This cover closes the round case of a mower's cutting head, and the head also hangs from it by a webbing strap. Measured from the spindle's axis and the cover's underside, the case is 96 mm across, with a gasket and M4 screws at (±37, ±37); an M20 cable gland sits at y 8; the strap, 25 mm wide, is screwed on by M4 at height 20, against a face at y 113 on three heads of each machine and at y −56 on the other two, and each screw needs 6 mm of height adjustment. The head weighs about 2.6 kg and can drop into its strap with 80 N; it is wet and dirty there, and 2,500 covers are needed a year, preferably all alike.

Two hanging points on one cover make all the heads alike: a lug folded up in front at y −56 and another on a tail at y 113. Each is 44 mm wide and 30 high, and has an upright slot that gives the strap's screw its 6 mm for levelling.

The cover is laser-cut and folded from 3 mm 5052-H32, which needs no mould and no paint. Over the case it is a 98 mm disc merged with a 90 mm square, so it reaches past the four screws and covers the gasket.

The tail is the weak place. Dropped into its strap, the head pulls 80 N about 69 mm from where the tail narrows: 5.5 N m over 66 mm³ is 83 MPa, against a yield of about 190. Flanges folded down along the tail stiffen it from just behind the case. They stop short of the rear lug.

The model, in CadQuery:

```python
"""Case cap."""

import cadquery as cq

SIDES = (-1, 1)
CLEAR = {3: 3.4, 4: 4.5, 5: 5.5, 6: 6.6}  # clearance holes
GAUGE = 3
CASE_R = 48
CAP_HALF = 50
CAP_SCREW = 37
TAIL_W = 44
LUG_Y = (-56, 113)
LUG_TOP = 30
LUG_HOLE = 20
LEVELLING = 6  # travel of a strap's screw in its lug
HEAD_GLAND_Y = 8


def bent_channel(length, width, height, gauge):
    """A strip bent to a channel along X, open upwards; its inside radius is one thickness."""
    inside = (
        cq.Workplane("XY", origin=(0, 0, gauge))
        .box(length, width - 2 * gauge, height, centered=(True, True, False))
        .edges("|X and <Z")
        .fillet(gauge)
    )
    return (
        cq.Workplane("XY")
        .box(length, width, height, centered=(True, True, False))
        .edges("|X and <Z")
        .fillet(2 * gauge)
        .cut(inside)
    )


CAP_SCREWS = [(s * CAP_SCREW, t * CAP_SCREW) for s in SIDES for t in SIDES]


def make_case_cap():
    """Closes the case. Front heads hang by the lug on its tail, rear heads by the lug in front."""
    (front, back), half = LUG_Y, TAIL_W / 2
    strap = (
        bent_channel(TAIL_W, back - front, LUG_TOP, GAUGE)
        .translate((0, (front + back) / 2, 0))
        .edges("|Y and >Z")
        .fillet(6)
    )

    side = 2 * CAP_SCREW + 16
    corners = cq.Workplane("XY").rect(side, side).extrude(GAUGE).edges("|Z").fillet(8)
    plate = cq.Workplane("XY").circle(CASE_R + 1).extrude(GAUGE).union(corners)

    skirt = half + 3 * GAUGE
    skirt_length = back - CAP_HALF - 22
    tail = (
        bent_channel(skirt_length, 2 * skirt, 15 + GAUGE, GAUGE)
        .rotate((0, 0, 0), (0, 0, 1), 90)
        .rotate((0, 0, 0), (0, 1, 0), 180)
        .translate((0, CAP_HALF + 4 + skirt_length / 2, GAUGE))
    )

    screw_holes = cq.Workplane("XY").pushPoints(CAP_SCREWS).circle(CLEAR[4] / 2).extrude(LUG_TOP, both=True)
    gland_hole = cq.Workplane("XY").center(0, HEAD_GLAND_Y).circle(20.3 / 2).extrude(LUG_TOP, both=True)
    lug_slots = (
        cq.Workplane("XZ")
        .center(0, LUG_HOLE)
        .slot2D(LEVELLING + CLEAR[4], CLEAR[4], 90)
        .extrude(back, both=True)
    )
    return strap.union(plate).union(tail).cut(screw_holes).cut(gland_hole).cut(lug_slots)


result = make_case_cap()
```
